Behind each goal of a small foosball table is a closed box, from which a scored 28 mm ball is picked out with two fingers. This part is the sloping face between the box's level top and its upright end.

Datum: the outer fold line where this face meets the end.

- The face rises at 45 degrees to the top's fold line, 24 mm inboard and 24 mm up.
- Both neighbours are 6 mm boards with edges mitred at 22.5 degrees. All are glued together and on to blocks at the box's two ends.
- The box is 382 mm long inside the side panels.
- The end board's half of the ball opening is 120 mm wide, centred, with 10 mm corner radii.
- Inside, a soft lip has its edge 10.75 mm inboard and 17.3 mm below the datum. The ball must pass between it and this part.
- The shop cannot fold grooved board. Yearly need: 40,000.

How far the opening climbs this face decides whether the ball comes out. Cut 23 mm up the slope, its inner edge lies 30.9 mm from the lip, 2.9 mm more than the ball. At 20 mm the gap would be 28.2 mm, which leaves the ball only 0.2 mm.

The face is 33.9 mm wide, so a strip of 10.9 mm remains above the opening to tie the two sides together. The opening is 120 mm wide with 10 mm corners, to run on from the end board's half. That leaves 46 mm beside a centred ball for each finger.

The part is a 6 mm MDF strip, 382 mm long, faced on the outside. Both long edges are sawn at 22.5 degrees to close the mitres. The router cuts the opening while the strip is still flat, before gluing, and its cutter suits the round corners.

CAD program (OpenSCAD, mm):

```openscad
// Goal bevel, lying flat with its show face up at z = 0.
// The origin is the middle of the fold line with the top; the brief's datum, the fold line with the end, is at y = SLOPE.

$fn = 96;

WIDTH = 400;
PANEL = 9;  // thickness of the side panels
BOARD = 6;  // thickness of the box's boards
INSIDE = WIDTH / 2 - PANEL;
BEVEL = 24;
OPENING_W = 120;
OPENING_R = 10;
OPENING_UP = 23;
eps = 0.01;

// The section of a goal box strip, show face up, with the mitres of its two edges.
function mitred(width, first, second) = [
    [0, 0],
    [BOARD * tan(first), -BOARD],
    [width - BOARD * tan(second), -BOARD],
    [width, 0]
];

SLOPE = BEVEL * sqrt(2);
BEVEL_SECTION = mitred(SLOPE, 22.5, 22.5);

module strip(section) {
    rotate([90, 0, 90])
        linear_extrude(height = 2 * INSIDE, center = true)
            polygon(section);
}

section = BEVEL_SECTION;
fold = SLOPE;
height = OPENING_UP;

module opening() {
    translate([0, fold, -BOARD - eps])
        linear_extrude(height = BOARD + 2 * eps)
            offset(r = OPENING_R)
                square([OPENING_W - 2 * OPENING_R, 2 * height - 2 * OPENING_R], center = true);
}

module board() {
    difference() {
        strip(section);
        opening();
    }
}

board();
```
